The hatch over a litter drum's waste bay has a sprung catch in a 65 mm notch in its free edge. We need the part that carries this catch and stiffens the edge.

Datum: the catch's pivot line, x along it, y toward the free edge, z outward. The hatch's inside is at z = 9.5 in the middle and curves down about 28 mm by x = ±150. The notch starts at y = -27.6.

The catch turns 20 degrees on two 3 mm pins, each from x = 24.5 to 64.5 on its side. Its arms, at y = 9.4 to 12, reach x = ±58.5. At x = ±51 a torsion spring, 6.2 across, sits on each pin; its fixed leg pushes outward at y = -11.5, z = 3.1. Below the hatch is a firm pad on each side, under x = 44 to 66, its face rising from z = -18.6 at y = 8.2 to -16.3 at y = 12.7.

Upside down, waste pulls on the catch with 30 N. A hand pressing the shut hatch must not unhook it. 30,000 a year.

The notch cuts the hatch's edge just where the catch pulls. I bridge it with a rib 300 mm long, 7 wide and 2.8 thick, moulded to the hatch's curve and welded under it. It is PP, like the hatch, so the weld takes.

Four ears, 3 mm thick, stand on the rib at x = ±39.5 and ±62.5. Each pin is pressed through two of them, in holes of 2.96 mm, and its inner end carries the catch. The spring lies between the pair, with a small bridge over its fixed leg. A toe on the ears stops the catch at the end of its 20 degrees.

If the edge sank under a hand, the hooks could slip. So the two outer ears reach down to the pads and stop about 0.3 mm over them. The pads take the push, while the hatch still closes freely. The injection mould parts along the rib's curved back, and two slides form the pin holes.

The part in FreeCAD (millimetres):

```python
"""Hatch frame. A rib welded under the hatch's free edge, with four ears for the catch's pins. Two of them prop that edge, so that it can't sink and slip its hooks. The origin is on the catch's pivot."""

import math
import FreeCAD as App
import Part
from FreeCAD import Vector

THIN = 2.5
FAR = 400
SIDES = (-1, 1)

CROWN = [(0, 248), (50, 246), (95, 239), (135, 227), (167, 210), (190, 189), (200, 167), (206, 138), (211, 104)]  # x, radius
CATCH = (236, 27)
EAR_X = (39.5, 62.5)
EAR_T = 3
CATCH_PIN = (3, 40)
COIL_R = 2.7
COIL_WIRE = 0.8
COIL_TOP = COIL_R + COIL_WIRE / 2


def block(x0, x1, y0, y1, z0, z1):
    """A box between two corners."""
    return Part.makeBox(abs(x1 - x0), abs(y1 - y0), abs(z1 - z0), Vector(min(x0, x1), min(y0, y1), min(z0, z1)))


def prism(points, start=-FAR, end=FAR):
    """A polygon on the YZ plane, drawn out along x."""
    corners = [Vector(start, y, z) for y, z in points]
    return Part.Face(Part.makePolygon(corners + corners[:1])).extrude(Vector(end - start, 0, 0))


def rod(d, x0, x1, at=(0, 0)):
    """A cylinder along x, through a point (y, z)."""
    return Part.makeCylinder(d / 2, abs(x1 - x0), Vector(min(x0, x1), *at), Vector(1, 0, 0))


def oblong(width, depth, z=0.0, at=(0, 0)):
    """A rectangle, as a wire."""
    corners = [Vector(at[0] + sx * width / 2, at[1] + sy * depth / 2, z) for sx, sy in ((1, 1), (-1, 1), (-1, -1), (1, -1))]
    return Part.makePolygon(corners + corners[:1])


def pad(width, depth, z0, z1, at, draft):
    """A rib, pad or pocket: full size at z0, narrowing toward z1."""
    lean = abs(z1 - z0) * math.tan(math.radians(draft))
    return Part.makeLoft([oblong(width, depth, z0, at), oblong(width - 2 * lean, depth - 2 * lean, z1, at)], True, True)


def spline(points):
    curve = Part.BSplineCurve()
    curve.interpolate(points)
    return curve


def beside(points, distance):
    """The points of a curve, moved to its left."""
    curve = spline(points)
    ways = [curve.tangent(knot)[0].normalize() for knot in curve.getKnots()]
    return [p + Vector(-way.y, way.x, 0) * distance for p, way in zip(points, ways)]


def whole(half):
    """A symmetric line from the half that ends on x = 0."""
    return half + [(-x, y) for x, y in half[-2::-1]]


def barrel(grow=0.0):
    """The drum's crowned body about x, with its ends left long."""
    line = beside([Vector(-x, r, 0) for x, r in whole(CROWN[::-1])], grow)
    ends = [line[-1], Vector(line[-1].x, 0, 0), Vector(line[0].x, 0, 0), line[0]]
    edges = [spline(line).toShape()] + [Part.makeLine(a, b) for a, b in zip(ends, ends[1:])]
    return Part.Face(Part.Wire(edges)).revolve(Vector(0, 0, 0), Vector(1, 0, 0), 360)


def under_hatch(depth):
    """The drum's body at some depth below its skin, seen from the catch's pivot."""
    return barrel(-depth).translated(Vector(0, 0, -CATCH[0]))


EAR = [(-14, 10), (-14, 2), (-3, -4.5), (10, -4.5), (10, -0.5), (5, 1.3), (4.5, 10)]  # its toe stops the catch
PROP = [(-14, 10), (-14, 2), (-3, -4.5), (7, -18.8), (9.8, -17.4), *EAR[4:]]  # the outer ears reach down to just over the pads

frame = block(-150, 150, -15, -8, -40, 12).cut(under_hatch(2 * THIN + 0.3))
for side in SIDES:
    for ear, x in zip((EAR, PROP), EAR_X):
        frame = frame.fuse(prism(ear).common(pad(EAR_T, 80, 10, -20, (side * x, 0), draft=0.5)))
    frame = frame.fuse(block(side * EAR_X[0], side * EAR_X[1], -12, -8.5, COIL_TOP, 7))
frame = frame.common(under_hatch(THIN))
frame = frame.cut(rod(CATCH_PIN[0] - 0.04, -EAR_X[1] - 5, EAR_X[1] + 5))

result = frame
Part.show(result)
```
